Please design the right half of a small aircraft's elevator, 1,500 a year. It moves 20° either way.

Datum: hinge axis, with distances outward from the middle of the elevator. The half runs from 14 to 264. The tailplane ahead of it ends square, 0.5 ahead of the axis. It is about 9 thick at the hinge, and its section runs on to an edge 3 thick, 43 behind the axis.

A metal plate, 1.5 thick, joins the two halves and brings in all the drive. It reaches out to 60, lies from 4.5 to 23 behind the axis, and has its upper face 0.5 below it. It is fitted from underneath and has two 10 mm holes in this half for glue to key into. Two hinges sit at 85 and 235, each with a Ø4 knuckle, 5 wide, and a Ø2.5 point reaching 16 back. Air loads this half with about 0.05 N·m. Weight here upsets the aircraft's balance.

So far aft every gram counts, so I mould the half solid in rigid polyurethane foam. At 9 mm thick there is no room for a useful hollow.

The joining plate decides the inner end. A recess open to the underside runs from the inner end to 60.2 mm and 23.2 mm back from the axis. Its roof is 0.5 mm below the axis, where the plate's upper face bears. Nearly 5 mm of foam remains above it at the plate's front edge. The broad glued face spreads the 0.05 N·m, and glue that fills the plate's holes locks it.

The nose starts 0.5 mm behind the axis and is bevelled 30° on both faces, which clears the 20° of travel. Notches 6 mm wide free the knuckles. The hinge holes are 2.6 mm and end 17 mm back, where about 2 mm of foam is left above and below. They are drilled in a jig, since a slanting hole would break out.

The part in CadQuery (millimetres):

```python
"""Elevator right, drawn upside down: z points down and y forward from the hinge axis. x runs left from a point 16 mm left of the elevator's middle, so this half lies from x = -30 to -280."""

import math
import cadquery as cq

GLUE = 0.05  # bond line, a side
EDGE_T = 3  # trailing edges are blunt so that the foam fills them
TAILPLANE = [(0, -708, 160, 0.075), (270, -732, 136, 0.075)]  # distance from the middle, leading edge, chord, thickness
ELEVATOR_Y, ELEVATOR_X = -825, (14, 264)
JOINER_X, JOINER_Y, JOINER_T = 60, (-4.5, -23), 1.5
ELEVATOR_HORN_X = -16
HINGE_GAP, HINGE_BEVEL, HINGE_D, HINGE_L, KNUCKLE_D, KNUCKLE_W = 0.5, 30, 2.5, 16, 4, 5
HINGES = [ELEVATOR_HORN_X - x for x in (85, 235)]
HORN_SEAT = 2


def pad(x, y, z):
    """A block or pocket between three pairs of faces."""
    return cq.Workplane("XY").box(
        abs(x[1] - x[0]), abs(y[1] - y[0]), abs(z[1] - z[0])
    ).translate((sum(x) / 2, sum(y) / 2, sum(z) / 2))


def both(size, middle=0):
    return (middle - size / 2, middle + size / 2)


def foil_point(station, u, side):
    """A point of a four-digit wing section at the share u of its chord: one face (1) or the other (-1)."""
    _, lead, chord, thick = station
    half = 5 * thick * chord * (0.2969 * u**0.5 - 0.126 * u - 0.3516 * u**2 + 0.2843 * u**3 - 0.1036 * u**4) + EDGE_T / 2 * u
    return (lead - ELEVATOR_Y - u * chord, side * half)


def foil(station):
    return [foil_point(station, 1 - math.cos(k * math.pi / 24), -1 if k > 0 else 1) for k in range(-12, 13)]


# The straight-tapered skin, from the middle outwards
root, end = TAILPLANE
knots = list(range(25))
skin = (
    cq.Workplane("YZ", origin=(ELEVATOR_HORN_X - root[0], 0, 0))
    .spline(foil(root), parameters=knots)
    .close()
    .workplane(offset=root[0] - end[0])
    .spline(foil(end), parameters=knots)
    .close()
    .loft(ruled=True)
)

# The control surface, with a bevelled nose
nose = [(-HINGE_GAP, 1), (-HINGE_GAP - 20 * math.tan(math.radians(HINGE_BEVEL)), 21), (-120, 21)]
outline = (
    cq.Workplane("YZ", origin=(ELEVATOR_HORN_X - ELEVATOR_X[1], 0, 0))
    .polyline(nose + [(y, -z) for y, z in nose[::-1]])
    .close()
    .extrude(ELEVATOR_X[1] - ELEVATOR_X[0])
)
piece = skin.intersect(outline)

# Hinge notches
for x in HINGES:
    piece = piece.cut(pad(both(KNUCKLE_W + 1, x), both(KNUCKLE_D + 2), (-15, 15)))

# Joiner seat
piece = piece.cut(
    pad(both(2 * JOINER_X + 0.4, ELEVATOR_HORN_X), (JOINER_Y[1] - 0.2, 0), (HORN_SEAT - JOINER_T, 15))
)

# Holes for the hinge points
holes = (
    cq.Workplane("XZ", origin=(0, -KNUCKLE_D / 2, 0))
    .pushPoints([(x, 0) for x in HINGES])
    .circle(HINGE_D / 2 + GLUE)
    .extrude(HINGE_L + 1 - KNUCKLE_D / 2)
)

result = piece.cut(holes)
```
